This is the left one of two ornamental wings on a toy rover: a flat, smooth shape that sweeps back and narrows toward its tip.

Take as datum the point midway between the two studs that carry it; x points outward, y to the rear. The studs are at y -4 and 4 mm, 4.82 mm across and 1.7 mm high, on a plate that ends at x 3.9 mm. Inboard, another piece stands at x -4.1 mm. The wing should reach 25 to 32 mm out, over a moving track whose top runs 3.8 mm below the wing's seat. In other builds children will set it on a full field of studs at 8 mm pitch, and it must sit flat there too.

A knock on the tip should pop it off, not break it. 50,000 a year.

I make the wing one plate thick, 3.2 mm, with nothing below its seat. The track stays 3.8 mm clear as drawn, and 13.4 mm with the brick that I ask for below. It is 31.8 mm long, 15.8 mm deep at the root and 7.8 mm at the tip, with a straight rear edge and a raked front one. It reaches 27.9 mm beyond the studs.

The raked edge cuts across the front row of studs, where a closed wall would get too thin or meet a stud. So three notches, 1.8 mm deep, open through that edge and let the studs in. Elsewhere 1.5 mm walls and three round posts, 6.5 mm across, grip between studs. Two of the posts are bored.

The top is a plain 1.2 mm roof. Injection-moulded ABS matches the neighbours' grip. Pressing the tip prises the wing over the edge of that brick, which ends at x 3.9 mm as the plate does: 1 N × 24 mm / 4 mm = 6 N on two studs, about what they hold, so they start to let go before the wing breaks. Coming off takes 1.7 mm × 24 / 4 = 10.2 mm under the tip. As drawn, straight on the plate, the wing stays on: the tip lands on the track after 3.8 mm, with the studs only 3.8 mm × 4 / 24 = 0.6 mm out of 1.7 mm. So I ask the rover's designer for a brick two studs long and 9.6 mm high between the plate and the wing, and the rover needs it before this is made. It leaves 3.8 + 9.6 = 13.4 mm over the track, 3.2 mm more than the wing needs. If the brick lets go of the plate first, the two come off together, after about 11 mm.

The model, in build123d:

```python
"""Left wing. A smooth wedge, two studs deep at the root and one at the tip, notched along its raked edge.

The origin lies on the seat, 12 mm outboard of the point midway between the two studs that carry the wing; z points up.
"""

from math import sqrt
from build123d import *

U = 8  # stud and hole pitch
PLATE = 3.2
GAP = 0.1  # each face stands this far inside the grid
SOCKET = 4.8  # nominal
STRAIGHT_SOCKET = 4.78  # where it has no draft
STUD_H = 1.7
STUD_CORE = 2.6
TUBE_D = U * sqrt(2) - SOCKET  # between four studs
ROOF = 1.2
NOTCH_H = STUD_H + 0.1
THICK = U - 2 * GAP
UP = (Align.CENTER, Align.CENTER, Align.MIN)


def outline(points):
    """A closed outline; a third number is the radius of the arc that leads to that point."""
    with BuildSketch() as shape:
        with BuildLine():
            for a, b in zip(points, [*points[1:], points[0]]):
                RadiusArc(a[:2], b[:2], b[2]) if len(b) > 2 else Line(a[:2], b)
        make_face()
    return shape.sketch


def cells(nx, ny, at=(0, 0)):
    return [(at[0] + (i - (nx - 1) / 2) * U, at[1] + (j - (ny - 1) / 2) * U) for i in range(nx) for j in range(ny)]


root, tip, back = -2 * U + GAP, 2 * U - GAP, U - GAP
plan = outline([(root, back), (root, -back), (tip, GAP), (tip, back)])
with BuildPart() as piece:
    extrude(plan, PLATE, dir=(0, 0, 1))
    with BuildSketch():
        add(plan)
        offset(amount=-(THICK - STRAIGHT_SOCKET) / 2, kind=Kind.INTERSECTION)
        with Locations(*cells(3, 1)):
            Circle(TUBE_D / 2, mode=Mode.SUBTRACT)
    extrude(amount=PLATE - ROOF, mode=Mode.SUBTRACT)
    with Locations(*cells(2, 1, (-U / 2, 0))):
        Cylinder(STUD_CORE / 2 + 0.4, PLATE - ROOF, align=UP, mode=Mode.SUBTRACT)
    with Locations(*cells(3, 1, (-U / 2, -U / 2))):
        Cylinder(STRAIGHT_SOCKET / 2, NOTCH_H, align=UP, mode=Mode.SUBTRACT)
        Box(STRAIGHT_SOCKET, U, NOTCH_H, align=(Align.CENTER, Align.MAX, Align.MIN), mode=Mode.SUBTRACT)
    with Locations((U / 2, -U / 2)):  # the last notch opens into the hollow
        Box(SOCKET, U - 1.2, NOTCH_H, align=UP, mode=Mode.SUBTRACT)

result = piece.part
```
